The antenna drive of a satellite hangs below a flat mounting face and needs a cylindrical cover. All heights are measured down from that face, and angles about the drive's axis.

- At the top, the cover fits over a rim of 184.9 mm diameter and 14 mm depth. The rim has six radial M3 threads 11 mm down, at 30° and every 60° on.
- At 97 mm down, two thin half-round lids of 188 mm diameter close it. Their screws, M3, lie on a 172 mm circle at 20°, 90°, 160°, 200°, 270° and 340°.
- The antenna's horn, 152 mm across, is already in place when the cover is slid on from below.
- An 8 mm purge tube comes out radially 21 mm down, at 135°. It is screwed into the drive from outside once the cover is on, and its 11 mm collar passes through the cover's wall.
- It carries only itself and the lids, which weigh 0.06 kg together, at 15 g.
- Quantity: two a year.

The cover must let a 152 mm horn through, yet offer threads for lids on a 172 mm circle. A thin tube with an inward ring at its lower end does both. The ring is 5 mm thick with a 158 mm bore, so the horn passes with 3 mm all round.

Above it the wall is 1.5 mm, with 188 mm outside diameter, flush with the lids. The neck weighs about 0.33 kg, or 0.39 kg with its lids. At 15 g that is 57 N, or 10 N for each of the six upper screws. Sideways, it acts 57 mm below them; the tilting moment of 3.3 N m adds 12 N at right angles to that on the worst screw, which makes 15 N. That is still little, so the wall is set by turning and handling rather than by strength.

It is turned from 6061-T6 tube in one piece, which keeps ring and wall concentric without a weld. A jig places the six 3.4 mm side holes and the six M3 threads. The purge opening is 12 mm, 2 mm clear of the tube all round, and 0.5 mm clear of its collar as that goes in.

CAD program (CadQuery, mm):

```python
"""Neck. The origin is at its lower end and Z points up, so the mounting face is at Z = 97."""

from math import cos, radians, sin
import cadquery as cq

CLEAR = {3: 3.4, 4: 4.5, 5: 5.5, 8: 9}
EDGE = 0.3
Z_NECK = 313
Z_CONE = 410
NECK_R = 94
NECK_WALL = 1.5
NECK_BORE_R = 79
NECK_RING = 5
LID_SCREW_R = 86
LID_SCREWS, NECK_SCREWS = (20, 90, 160), [30 + 60 * k for k in range(6)]
SEAT_T = 8
SEAT_RIM_H = 14
HOUSING_END = 76
PURGE_AT = 135
PURGE_Z = 63
PURGE_HOLE = 12
Z_DRIVE = Z_CONE - SEAT_T - HOUSING_END


def polar(r, at, z=0):
    return cq.Vector(r * cos(radians(at)), r * sin(radians(at)), z)


def radial(at, r, z):
    """On a cylinder: Z points outward, Y up."""
    return cq.Workplane(cq.Plane(polar(r, at, z), xDir=polar(1, at + 90), normal=polar(1, at)))


LID_FIXINGS = [polar(LID_SCREW_R, at + turn) for turn in (0, 180) for at in LID_SCREWS]

height, inside = Z_CONE - Z_NECK, NECK_R - NECK_WALL
neck = (
    cq.Workplane("XZ")
    .polyline([
        (NECK_BORE_R, EDGE),
        (NECK_BORE_R + EDGE, 0),
        (NECK_R - EDGE, 0),
        (NECK_R, EDGE),
        (NECK_R, height),
        (inside + 0.5, height),
        (inside, height - 0.5),
        (inside, NECK_RING),
        (NECK_BORE_R, NECK_RING),
    ])
    .close()
    .revolve(360, (0, 0, 0), (0, 1, 0))
)
neck = neck.cut(cq.Workplane("XY").pushPoints(LID_FIXINGS).circle(3 / 2).extrude(NECK_RING + 1))
for at in NECK_SCREWS:
    neck = neck.cut(radial(at, NECK_R, height - SEAT_RIM_H + 3).circle(CLEAR[3] / 2).extrude(-3))
neck = neck.cut(radial(PURGE_AT, NECK_R, Z_DRIVE + PURGE_Z - Z_NECK).circle(PURGE_HOLE / 2).extrude(-3))

result = neck
```
